- Needed: the insulation between the live element of a braking resistor and its earthed metal case.
- Datum: the case's cable-end face, x inward.
- The element carries two ceramic plugs, 51.8 x 8.2 mm with 1.5 mm corner radii, at x = 14 to 17 and 98 to 101.
- Bare live metal runs from x = 10.5 to 95. Its closest point is 3.4 mm from the middle plane.
- The case's cavity is 53.6 x 9.5 mm. The element slides into it with this part already on.
- Fine sand is then vibrated in between the plugs, and silicone closes both ends.
- 850 V DC in service, 2.5 kV AC in test. The wire runs at about 315 °C, the case at 155 °C.
- 100 W passes through it, mostly over the winding's two faces, 5,700 mm² together.

Heat and voltage together point to mica. I use glass-backed mica paper, 0.1 mm thick, wound in five plies round the two plugs, which serve as the mandrel. A closed wrap has no open seam toward the case.

Five plies make 0.5 mm, so the test puts 5 kV on each millimetre even if the sand counts for nothing. More plies would cost heat: at 0.3 W/mK these five already take 100 x 0.0005 / (0.3 x 0.0057) = 29 K.

The outside is 52.8 x 9.2 mm. That leaves 0.8 and 0.3 mm of play in all for sliding in, and the sand then presses the wrap to the walls. The corners follow the plugs' 1.5 mm radius, 15 times the ply.

It runs from x = 10.5, where bare metal begins, to the outer face of the far plug at 101, so no live part faces the case uncovered.

The model, in CadQuery:

```python
"""Liner."""

import cadquery as cq

CAVITY_W = 53.6
CAVITY_H = 9.5
SEAL_L, WELD_X = 14, 10.5  # the silicone at the cable end is 14 deep, and bare metal begins 10.5 below its outer face
PLUG_T, PLUG_GAP, FORMER_L = 3, 4, 73  # the gaps keep the hot former off the plugs and spread the sand
FORMER_X = SEAL_L + PLUG_T + PLUG_GAP
FAR_SEAL_X = FORMER_X + FORMER_L + PLUG_GAP + PLUG_T
LINER_PLIES, LINER_PLY, LINER_PLAY_W, LINER_PLAY_H = 5, 0.1, 0.8, 0.3  # play to slide in; the sand then presses it to the walls
LINER_T = LINER_PLIES * LINER_PLY
PLUG_W, PLUG_H, PLUG_R = CAVITY_W - LINER_PLAY_W - 2 * LINER_T, CAVITY_H - LINER_PLAY_H - 2 * LINER_T, 1.5

bore = (
    cq.Workplane("YZ", origin=(WELD_X, 0, 0))
    .rect(PLUG_W, PLUG_H)
    .extrude(FAR_SEAL_X - WELD_X)
    .edges("|X")
    .fillet(PLUG_R)
)

liner = (
    cq.Workplane("YZ", origin=(WELD_X, 0, 0))
    .rect(PLUG_W + 2 * LINER_T, PLUG_H + 2 * LINER_T)
    .extrude(FAR_SEAL_X - WELD_X)
    .edges("|X")
    .fillet(PLUG_R + LINER_T)
    .cut(bore)
)

result = liner
```
